I need the long side members for a bin dolly. The dolly's welded frame is 620 x 408 outside, and four members meet at its corners.

Zero is the frame's outer long face and its underside. The bins' plastic foot stands with its edge 19 mm in from that face, and above the foot the bin's wall is 9 mm in. The frame must carry the foot and have a rim that keeps it from sliding off. Five bins of 25 kg stand on two long members, which rest on cross strips 490 apart. When the dolly is parked, polyurethane buffers of 30 mm diameter hit the outer face with 2.2 kN each, centred 5 mm above the underside and 35 mm from the ends. Painted, for indoor use; 160 a year.

Shelf and rim in one piece is what angle steel gives, so I take S235 angle, 30 x 30 x 4. The flat leg lies at the bottom. It reaches 30 mm in, which puts 11 mm under the bin's foot. The upright leg is the rim, and at 4 thick leaves 5 mm to the bin's wall.

Half the stack is 613 N. Spread over 490 mm it bends the angle by 613 × 0.49 / 8 = 38 Nm; with a modulus of about 880 mm³ that is 43 MPa. The buffers touch the member from its underside to 20 mm up. The flat leg takes about a quarter of the push edge-on; the other 1.7 kN bear on the rim, some 7 mm above the leg, and bend its root by 12 Nm. Over the buffer's 30 mm alone the modulus is 30 × 4² / 6 = 80 mm³, which makes 150 MPa, and S235 yields at 235.

Both ends are mitred at 45°, from 620 long outside to 560 at the inner edge. The corners then close flush and weld without added pieces. It needs only a saw.

CAD program (build123d, mm):

```python
"""Long angle."""

from build123d import *

DOLLY_L = 620
ANGLE = 30
ANGLE_T = 4


def mirrored(half):
    """An outline from its right half."""
    return [*half, *((-x, y) for x, y in reversed(half))]


length = DOLLY_L

with BuildPart() as angle:
    with BuildSketch(Plane.YZ):
        Polygon((0, 0), (ANGLE, 0), (ANGLE, ANGLE_T), (ANGLE_T, ANGLE_T), (ANGLE_T, ANGLE), (0, ANGLE), align=None)
    extrude(amount=length / 2, both=True)
    with BuildSketch():
        Polygon(*mirrored([(length / 2, 0), (length / 2 - ANGLE, ANGLE)]), align=None)
    extrude(amount=ANGLE, mode=Mode.INTERSECT)

result = angle.part
```
